A fixed flag tells a laser engraver's gantry that it is home by entering a slotted optical sensor that arrives from the front. In case coordinates (x from the left, y from the front, z from the bench) the slot is 3.1 mm wide about x 41, its light crosses at z 160, and it must be cut when the light stands at y 364.1; the gantry can run 1.5 mm further, and the slot's floor lies 3.6 mm ahead of the light. The flag stands on a frame member whose top is at z 143 from y 373 back to 397, with M3 threads at x 52, y 378 and 387. No force acts on it, and 1,500 are made yearly.

The flag needs position, not strength. It is a 2 mm DC01 angle, laser-cut, bent once and zinc plated.

The foot lies on the frame member and the blade stands up at x 40 to 42. In the 3.1 mm slot that leaves 0.55 mm on each side, less than tolerances could use up. So the two screw holes are slots, 6 x 3.4 mm along x, and the blade is set to the middle with about 1.3 mm of adjustment each way.

From the foot the blade reaches forward over the member's edge to y 364.1. Its tip is 8 mm high, z 156 to 164, so the light at z 160 is covered with 4 mm to spare above and below. At the end of travel the tip is still 3.6 - 1.5 = 2.1 mm from the slot's floor.

The model, in FreeCAD:

```python
"""Y flag. Enters the Y home sensor, and is set to the middle of its gap in two slots"""

import math

import FreeCAD as App
import Part
from FreeCAD import Vector

CLEAR = {3: 3.4, 4: 4.5}  # clearance holes
PLATE = 2  # sheet of the stage's brackets
HOME_Y = 325
OVERTRAVEL_Y = 2
HOME_TRIP = 1.5
FRAME_Z, FRAME_Y = (80, 143), (72, 395)  # underside and top of the frame's members; inner faces of its front and rear webs
MOTOR_PLATE_Y = 27
BOARD_T = 1.6
BOARD_SPACER = 4
SENSOR_EYE = 6  # the light of a home sensor, above its board
GANTRY_BOARD = (38, 163)
GANTRY_OPTO = (-3, -3)


def fold(span, x0, x1, z0, z1, t):
    """Bent sheet of one section, along Y: a foot from x0 to x1 and a web up to z1. The inside radius is t."""
    y = span[0]
    cx, cz = x0 + 2 * t, z0 + 2 * t  # centre of the bend

    def bend(r):
        d = r * math.sqrt(0.5)
        return Part.Arc(Vector(cx, y, cz - r), Vector(cx - d, y, cz - d), Vector(cx - r, y, cz)).toShape()

    def line(a, b):
        return Part.LineSegment(Vector(a[0], y, a[1]), Vector(b[0], y, b[1])).toShape()

    section = Part.Wire([
        line((x1, z0), (cx, z0)),
        bend(2 * t),
        line((x0, cz), (x0, z1)),
        line((x0, z1), (x0 + t, z1)),
        line((x0 + t, z1), (x0 + t, cz)),
        bend(t),
        line((cx, z0 + t), (x1, z0 + t)),
        line((x1, z0 + t), (x1, z0)),
    ])
    return Part.Face(section).extrude(Vector(0, span[1] - span[0], 0))


def flat(x, outline, t):
    """Flat stock of an outline in (y, z), from the plane at x along its normal."""
    points = [Vector(x, *p) for p in outline]
    return Part.Face(Part.makePolygon(points + points[:1])).extrude(Vector(t, 0, 0))


def slot(spot, z, size, depth):
    """A slot along X, cut through the sheet that lies on z."""
    x, y = spot
    r = size[1] / 2
    a = size[0] / 2 - r
    z -= 1
    outline = Part.Wire([
        Part.LineSegment(Vector(x - a, y - r, z), Vector(x + a, y - r, z)).toShape(),
        Part.Arc(Vector(x + a, y - r, z), Vector(x + a + r, y, z), Vector(x + a, y + r, z)).toShape(),
        Part.LineSegment(Vector(x + a, y + r, z), Vector(x - a, y + r, z)).toShape(),
        Part.Arc(Vector(x - a, y + r, z), Vector(x - a - r, y, z), Vector(x - a, y - r, z)).toShape(),
    ])
    return Part.Face(outline).extrude(Vector(0, 0, depth + 2))


FLAG_X = GANTRY_BOARD[0] - GANTRY_OPTO[0]
FLAG_SCREWS = [(FLAG_X + 11, y) for y in (FRAME_Y[1] - 17, FRAME_Y[1] - 8)]

y0, y1, z = FRAME_Y[1] - 22, FRAME_Y[1] - 3, FRAME_Z[1]
tip, eye = HOME_Y + OVERTRAVEL_Y - HOME_TRIP + MOTOR_PLATE_Y + BOARD_SPACER + BOARD_T + SENSOR_EYE, GANTRY_BOARD[1] + GANTRY_OPTO[1]

flag = fold((y0, y1), FLAG_X - PLATE / 2, FLAG_X + 17, z, z + 7, PLATE)
flag = flag.fuse(flat(FLAG_X - PLATE / 2, [(y0, z + 7), (y1, z + 7), (y0 + 6, eye + 4), (tip, eye + 4), (tip, eye - 4), (y0, eye - 6)], PLATE)).removeSplitter()
for spot in FLAG_SCREWS:
    flag = flag.cut(slot(spot, z, (6, CLEAR[3]), PLATE))

result = flag
Part.show(result)
```
